Three AA cells (14.5 by 50.5 mm at most, usually 14.3 by 50.3) power our classroom car, and children change them. Design the open tray that holds them side by side in series, alternate ways round; 5,000 a year.

At each cell's plus end, 0.6 mm of strip and rivet flange stands on the end wall. At its minus end are 0.3 mm of strip and a conical spring that presses 5 N at 4.3 mm length. The contacts are held by 2 mm tubular rivets through the end walls on the cells' axes, rolled over outside.

The tray stands on a flat circuit board. An M2.5 bolt with a 5 mm head, 2.1 mm high, goes through the floor 7.75 mm from the tray's centre. Two contact tails, 1.2 by 0.3 mm, pass down at opposite corners. Cells must stay in when the car is dropped or turned over.

The tray is moulded in ABS, stiff enough for the spring load and able to flex at the lips. Contacts, spring and a 50.3 mm cell add up to 55.5 mm between end walls, so the tray is 58.4 mm long with 1.5 mm walls. Cells lie 15.5 mm apart, in 14.7 mm bays with 0.8 mm dividers.

Lips hold the cells. Those on the side walls curl 0.85 mm over the outer bays, which is 0.65 mm over a centred 14.3 mm cell, and those on the dividers catch the middle one. Slits at the tray's ends let the side lips spring, and a notch in the middle of each side admits a fingertip.

Undercut lips would normally need moving cores inside the tray. Here the floor is open under each lip, so fixed steel comes up through it. Only the end walls need slides, for the rivet holes and their shallow spot faces.

The bolt sits between two cells, where their round undersides just clear its head. Its hole and the two tail slots go through the 1.4 mm floor.

If a child puts one cell in backwards, the other two charge it, and it can leak or burst. So each bay has a plus toward its plus end and a minus toward its spring, 5 mm long and sunk 0.3 mm into the floor; raised marks would lift the cells. They are centred 15 mm from the tray's middle, where the spring, 8 mm long when the cell is out, doesn't hide them. The marks show the right way round, but don't stop a cell from going in backwards.

The model, in build123d:

```python
"""Battery tray. The cells snap in under lips on the side walls and on the dividers."""

from math import hypot, radians, sqrt, tan
from build123d import *

SIDES = (1, -1)  # left, right
DRAFT, FINE_DRAFT, SHUT_DRAFT, ROOT_R = 1, 0.5, 3, 0.4
CELL_D = 14.3
CELL_ROOM = 14.7
TRAY_L, TRAY_W, TRAY_H, TRAY_R = 58.4, 48.5, 16, 0.8
TRAY_FLOOR, END_WALL, SIDE_WALL, END_ROUND = 1.4, 1.5, 1.5, 4
FINGER_W, FINGER_Z, FINGER_SLOPE = 16, 7, 1
CURL_END, CURL_OVER, CURL_TOP, CURL_LEAD, CURL_LAND = 25, 0.85, 4.8, 0.5, 0.6  # lips curl over the cells, up to this far above their axes
DIVIDER_T, DIVIDER_L, WINDOW_W = 0.8, 12, 2.5  # dividers catch the middle cell; the floor is open under each lip
CELL_PITCH = CELL_ROOM + DIVIDER_T
SPOT_D, SPOT_DEPTH, END_SLOT = 7, 0.3, (1.2, 3.5)
EYELET_HOLE = 2.1
TAIL_SLOT = (1.2, 2.2)
BOLT_HOLE = 2.7
BOLT_Y = CELL_PITCH / 2
CELL_Z = TRAY_FLOOR + CELL_D / 2
CURL_R = CELL_ROOM / 2
CURL_TIP = (CURL_R - CURL_OVER, CELL_Z + sqrt(CURL_R ** 2 - (CURL_R - CURL_OVER) ** 2))  # from the cell's axis, and above the underside
CELLS = [(-CELL_PITCH, 1), (0, -1), (CELL_PITCH, 1)]  # y, and the end at which plus lies
MARK_L, MARK_W, MARK_DEPTH, MARK_X = 5, 1, 0.3, 15  # plus and minus marks, clear of the springs at their free length


def outline(points):
    """A closed outline through (x, y) or (x, y, corner radius)."""
    with BuildSketch() as sketch:
        corners = [p[:2] for p in points]
        clockwise = sum(a[0] * b[1] - a[1] * b[0] for a, b in zip(corners, corners[1:] + corners[:1])) < 0
        Polygon(*(corners[::-1] if clockwise else corners), align=None)
        for radius in sorted({p[2] for p in points if len(p) == 3}):
            vertices = sketch.vertices()
            fillet([min(vertices, key=lambda v: hypot(v.X - p[0], v.Y - p[1])) for p in points if p[2:] == (radius,)], radius)
    return sketch.sketch


def both_sides(half):
    return half + [(-p[0], *p[1:]) for p in reversed(half)]


def lean(height, angle=DRAFT):
    return height * tan(radians(angle))


def windows():
    """The room under each lip, which opens through the floor; the lips of the side walls, then those of the dividers."""
    (tip_y, tip_z), top = CURL_TIP, TRAY_H + 1
    with BuildPart() as room:
        for cell_y, start, root in ((CELL_PITCH, FINGER_W / 2 - FINGER_SLOPE, FINGER_Z), (0, CURL_END - DIVIDER_L, 0)):
            with BuildPart():
                with BuildSketch(Plane.YZ):
                    with BuildLine():
                        curl = RadiusArc((cell_y + tip_y, tip_z), (cell_y + CURL_R, CELL_Z), CURL_R)
                        Polyline(curl @ 1, (cell_y + CURL_R + lean(CELL_Z, FINE_DRAFT), 0), (cell_y + CURL_R - WINDOW_W, 0),
                                 (cell_y + CURL_R - WINDOW_W + lean(tip_z, SHUT_DRAFT), tip_z), curl @ 0)
                    make_face()
                extrude(amount=TRAY_L, both=True)
                with BuildSketch(Plane.XZ):  # its ends lean in line with the lip's, so that steel shuts on steel at 3 degrees or more
                    slope = [(FINGER_SLOPE * (z - root) / (top - root), z) for z in (0, top)]
                    add(outline([(start + x, z) for x, z in slope] + [(CURL_END - x, z) for x, z in reversed(slope)]))
                extrude(amount=TRAY_W, both=True, mode=Mode.INTERSECT)
        mirror(about=Plane.XZ)
        mirror(about=Plane.YZ)
    return room.part


def across(side, x, y, z):
    """Local z points out to that side of the car, local y up."""
    return Plane((side * x, y, z), x_dir=(0, side, 0), z_dir=(side, 0, 0)).location


end, side, top = TRAY_L / 2 - END_WALL, TRAY_W / 2 - SIDE_WALL, TRAY_H + 1
(tip_y, tip_z), lip_z = CURL_TIP, CELL_Z + CURL_TOP
lead_in = [(tip_y - lean(tip_z - FINGER_Z), CELL_Z), (tip_y, tip_z), (tip_y + CURL_LEAD, lip_z)]
with BuildPart() as tray:
    with BuildSketch():
        RectangleRounded(TRAY_L, TRAY_W, TRAY_R)
    extrude(amount=TRAY_H, taper=FINE_DRAFT)
    with BuildSketch(Plane.YZ):  # the end walls' round shoulders
        add(outline(both_sides([(TRAY_W / 2 + 0.5, 0), (TRAY_W / 2 - 0.3, TRAY_H, END_ROUND)])))
    extrude(amount=TRAY_L, both=True, mode=Mode.INTERSECT)
    with BuildPart(mode=Mode.SUBTRACT) as pocket:  # with the lips' tops
        with BuildSketch(Plane.YZ):
            wall = [(side, TRAY_FLOOR), (side + lean(lead_in[0][1] - TRAY_FLOOR, FINE_DRAFT), lead_in[0][1])]
            back = [(CELL_PITCH + tip_y + CURL_LEAD + CURL_LAND, lip_z), (TRAY_W / 2, tip_z - CURL_OVER), (TRAY_W / 2, top)]
            add(outline(both_sides([*wall, *[(CELL_PITCH + y, z) for y, z in lead_in], *back])))
        extrude(amount=TRAY_L, both=True)
        with BuildSketch(Plane.XZ):
            add(outline(both_sides([(end + lean(z - TRAY_FLOOR, FINE_DRAFT), z) for z in (0, 2 * top)])))
        extrude(amount=TRAY_W, both=True, mode=Mode.INTERSECT)
        fillet(pocket.edges().group_by(Axis.Z)[0], ROOT_R)
    with BuildSketch(Plane.XZ):  # a notch for a fingertip, and a slit at each end that lets the lips spring
        add(outline(both_sides([(FINGER_W / 2 - FINGER_SLOPE, FINGER_Z, 1), (FINGER_W / 2, top)])))
        ends = [(end + lean(z - TRAY_FLOOR, FINE_DRAFT), z) for z in (FINGER_Z, top)]
        for way in SIDES:
            add(outline([(way * x, *rest) for x, *rest in [(CURL_END, FINGER_Z, ROOT_R), *ends, (CURL_END - FINGER_SLOPE, top)]]))
    extrude(amount=TRAY_W, both=True, mode=Mode.SUBTRACT)
    with BuildPart():  # the dividers
        with BuildSketch(Plane.YZ):
            back = [(CURL_R + DIVIDER_T + lean(CELL_Z - z, FINE_DRAFT), z) for z in (lip_z, TRAY_FLOOR)]
            add(outline([(lead_in[0][0], TRAY_FLOOR), *lead_in[1:], *back]))
        extrude(amount=TRAY_L, both=True)
        with BuildSketch(Plane.XZ):
            start = CURL_END - DIVIDER_L
            add(outline([(start, 0), (CURL_END, 0), (CURL_END - FINGER_SLOPE, top), (start + FINGER_SLOPE, top)]))
        extrude(amount=TRAY_W, both=True, mode=Mode.INTERSECT)
        mirror(about=Plane.XZ)
        mirror(about=Plane.YZ)
    add(windows(), mode=Mode.SUBTRACT)
    with BuildSketch():
        with Locations((0, BOLT_Y)):
            Circle(BOLT_HOLE / 2)
        with Locations(*[(way * (end - TAIL_SLOT[0] / 2), -way * CELL_PITCH) for way in SIDES]):
            Rectangle(*TAIL_SLOT)
    extrude(amount=TRAY_FLOOR + ROOT_R, mode=Mode.SUBTRACT)
    with BuildSketch(Plane.XY.offset(TRAY_FLOOR - MARK_DEPTH)):  # a plus and a minus in each bay, sunk so that the cells lie flat
        for y, plus in CELLS:
            with Locations((plus * MARK_X, y), (-plus * MARK_X, y)):
                Rectangle(MARK_L, MARK_W)
            with Locations((plus * MARK_X, y)):
                Rectangle(MARK_W, MARK_L)
    extrude(amount=MARK_DEPTH + ROOT_R, mode=Mode.SUBTRACT)
    for way in SIDES:
        with Locations(*[across(way, TRAY_L / 2, y, CELL_Z) for y, _ in CELLS]):
            CounterBoreHole(EYELET_HOLE / 2, SPOT_D / 2, SPOT_DEPTH, depth=END_WALL + SPOT_DEPTH)
        with BuildSketch(across(way, TRAY_L / 2, 0, CELL_Z)):
            with GridLocations(CELL_PITCH, 0, 2, 1):
                RectangleRounded(*END_SLOT, ROOT_R)
        extrude(amount=-END_WALL - SPOT_DEPTH, mode=Mode.SUBTRACT)

result = tray.part
```
